On a 25 kg helicopter's landing gear, four joints tie two level cross tubes to the legs. Each joint has two flat cheeks, one on each side of a row of tube clamps; this is the cheek. 192 a year, and one shape must serve every joint.

Datum: the point where the tubes' axes cross; x outboard along the cross tube, y up.

- Clamps on the 25 mm cross tube stand at x = −14 and 23. Those on the 25 mm leg stand 34 and 60 mm down the leg, which leans outboard by 24 degrees.
- Each clamp is 38 mm long and 6 mm thick, with holes for M3 at 15.5 mm to each side of its tube's axis.
- At two joints the clamp at x = −14 also holds a brace; it is 58 mm long and has a further hole at y = −35.5.
- Load: 490 N upward at the leg's foot, 200 mm outboard and 60 mm fore or aft of the datum, when one leg lands alone.
- Handled by crews; grass and stones.

The foot's load bends the joint with 490 N × 200 mm = 98 N m, in the plane of the cheeks. A flat plate is stiffest in its own plane, so 1.5 mm of 7075 sheet is enough.

The leg's two clamps stand 26 mm apart and pass about 3.8 kN each, or 940 N at each hole. That is 209 MPa of bearing pressure on an M3 bolt. Across the leg's part the plate is 38 mm wide, as long as the clamps. Even at its 17 mm lightening hole it sees about 150 MPa with half of the moment.

The foot also stands 60 mm fore or aft, which bends the joint across the cheeks with 490 N × 60 mm = 29 N m. The two cheeks, 28.5 mm apart from middle to middle, take that as 1 kN of pull and push. On the 31.5 mm² beside the hole this adds 33 MPa. That makes about 180 MPa in all, under half of the sheet's yield strength.

The outline follows the clamps with a margin of 3.5 to 4 mm beyond the bolts' centres, about 61 x 85 mm in all. Every plate has the brace's hole, so one part fits front and rear, left and right.

It is routed from sheet, which needs no tool of its own, and tumbled so that no edge cuts a hand.

CAD program (CadQuery, mm):

```python
"""Leg bracket. A plate of the fitting between cross tube (along x) and leg."""

import math
import cadquery as cq

SIDES = (-1, 1)
CLEAR = {2.5: 2.7, 3: 3.2, 4: 4.2, 5: 5.1, 6: 6.1}  # close clearance holes


def sin(degrees):
    return math.sin(math.radians(degrees))


def cos(degrees):
    return math.cos(math.radians(degrees))


SKID_Y = 354
SKID_Z = 18
CROSS_TUBE_Z = 462
LEG_TOP_Y = 154
LEG_RAKE = 60
LEG_SPAN = math.dist((0, LEG_TOP_Y, CROSS_TUBE_Z), (LEG_RAKE, SKID_Y, SKID_Z))
LEG_OUT = math.degrees(math.asin((SKID_Y - LEG_TOP_Y) / LEG_SPAN))
JAW_L = 38
JAW_BOLTS = 15.5
CHEEK_IN = 13.5
CHEEK_OUT = 15
BRACKET_JAWS = (-14, 23)
BRACKET_LEG_JAWS = (34, 60)
BRACE_BOLT = 35.5


def along_leg(s, across, angle, way):
    """A point of a fitting's side view: s along the leg, which leans by angle and runs up or down."""
    return s * sin(angle) + across * cos(angle), way * (s * cos(angle) - across * sin(angle))


BRACKET_BOLTS = [(x, s * JAW_BOLTS) for x in BRACKET_JAWS for s in SIDES] + [along_leg(j, s * JAW_BOLTS, LEG_OUT, -1) for j in BRACKET_LEG_JAWS for s in SIDES]
BRACE_SCREW = (BRACKET_JAWS[0], -BRACE_BOLT)

inner, outer = (x + s * 4 for x, s in zip(BRACKET_JAWS, SIDES))
end, low = BRACKET_LEG_JAWS[1] + 4, -BRACE_BOLT - 4
thickness = CHEEK_OUT - CHEEK_IN

# the third number rounds that corner
corners = [
    (inner, JAW_L / 2, 2),
    (inner, low, 2),
    (*along_leg(BRACKET_LEG_JAWS[0] + 8, -JAW_L / 2, LEG_OUT, -1), 3),
    (*along_leg(end, -JAW_L / 2, LEG_OUT, -1), 2),
    (*along_leg(end, JAW_L / 2, LEG_OUT, -1), 2),
    (*along_leg(BRACKET_LEG_JAWS[0] - 8, JAW_L / 2, LEG_OUT, -1), 3),
    (outer, -10, 3),
    (outer, JAW_L / 2, 2),
]

plate = (
    cq.Workplane("XY")
    .polyline([(x, y) for x, y, _ in corners])
    .close()
    .pushPoints([along_leg(sum(BRACKET_LEG_JAWS) / 2, 0, LEG_OUT, -1)])
    .circle(17 / 2)
    .pushPoints([*BRACKET_BOLTS, BRACE_SCREW])
    .circle(CLEAR[3] / 2)
    .extrude(thickness)
)
for x, y, radius in corners:
    plate = plate.edges(cq.selectors.NearestToPointSelector((x, y, thickness / 2))).fillet(radius)

result = plate
```
